Seven spring-loaded nozzles press onto a row of syringe filters. This part carries them and is pulled down 15 mm by an air cylinder standing behind the row. Positions are from the middle nozzle's axis.
- Nozzles: at 0, ±32, ±64 and ±96 mm in one line. Each has an M10 × 1 sleeve with 10 mm of thread.
- Cylinder: its moving plate, 90 mm wide, lies under the part from 34 to 66 mm behind the row. Two M5 × 18 screws enter it from above, 49 mm behind the row and 20 mm either side of the middle.
- Load: each nozzle pushes up with at most 30 N.
- The end nozzles may lag the middle one by 0.2 mm at most.
- Guard walls stand 109 mm to the left, 116 mm to the right and 26 mm in front.
- Drips of dilute acid are possible.
- 40 a year.

The load sits in front of the cylinder and spreads far to both sides, so the plan becomes a T: a bar under the nozzles and a 90 mm wide tongue back over the cylinder's plate.

Thickness follows from the sleeves: 10 mm takes their whole thread. That is also stiff enough. Beyond the tongue the bar is 20 mm wide, and its two outer nozzles make 30 × 19 + 30 × 51 = 2,100 N mm at the corner, or 6 MPa. From there the ends bend up by about 0.014 mm. The middle bends too: reckoned as a solid 20 mm wide bar held only at the middle nozzle, without the tongue's help, the end nozzles lag by 0.13 mm. The M10 holes, which halve its width at each nozzle, add 0.03 mm. That makes 0.16 mm, still within the 0.2 mm. The nozzles push the part up off the cylinder's plate, so the two screws hold it. On their line, less their 5.5 mm holes, seven nozzles give 210 × 49 / 1,317 = 8 MPa.

I mill it from 6061-T6 in a vise. A drip of dilute acid only stains the bare metal if it is soon wiped off. The inner corners have a 6 mm radius, which an ordinary cutter leaves. At 212 mm long it clears the nearer guard wall by 3 mm.

The part in FreeCAD (millimetres):

```python
"""Clamp bar, drawn where it stands in the machine: the middle nozzle's axis is at x = 978, y = 90, the underside is at z = 962, and the cylinder lies toward +y."""

import FreeCAD as App
import Part
from FreeCAD import Vector

UP = Vector(0, 0, 1)
TOWER = (792, 90)
TRACK_Y = TOWER[1]
TRACK_W = 56
TRACK_X = (866, 1092)
FILTER_PITCH = 32
FILTER_X = [TRACK_X[0] + FILTER_PITCH * (k + 0.5) for k in range(7)]
CLAMP_X = FILTER_X[3]
CLAMP_Z = 962
CLAMP_T = 10
CLAMP_Y = TRACK_Y + TRACK_W / 2 + 21
CLEARANCE = {2.9: 3.2, 3: 3.4, 4: 4.5, 5: 5.5, 6: 6.6, 8: 9}

bar_screws = [Vector(CLAMP_X + s * 20, CLAMP_Y, CLAMP_Z + CLAMP_T) for s in (-1, 1)]


def prism(points, z, height):
    """Extrudes an outline through corners (x, y, radius) upward from z."""
    corners = [Vector(x, y, z) for x, y, radius in points]
    shape = Part.Face(Part.makePolygon(corners + corners[:1])).extrude(UP * height)
    for corner, (x, y, radius) in zip(corners, points):
        middle = corner + UP * (height / 2)
        edges = [e for e in shape.Edges if e.CenterOfMass.distanceToPoint(middle) < 0.001]
        shape = shape.makeFillet(radius, edges)
    return shape


def drill(shape, d, depth, points, way=UP):
    """Holes that start at points and run along way."""
    return shape.cut([Part.makeCylinder(d / 2, depth, p, way) for p in points])


half = [(106, TRACK_Y - 10, 3), (106, TRACK_Y + 10, 3), (45, TRACK_Y + 10, 6), (45, CLAMP_Y + 17, 3)]
part = prism([(CLAMP_X + x, y, r) for x, y, r in half] + [(CLAMP_X - x, y, r) for x, y, r in reversed(half)], CLAMP_Z, CLAMP_T)
part = drill(part, 10, CLAMP_T, [Vector(x, TRACK_Y, CLAMP_Z) for x in FILTER_X])
part = drill(part, CLEARANCE[5], 18 + 2, bar_screws, -UP)

result = part
Part.show(result)
```
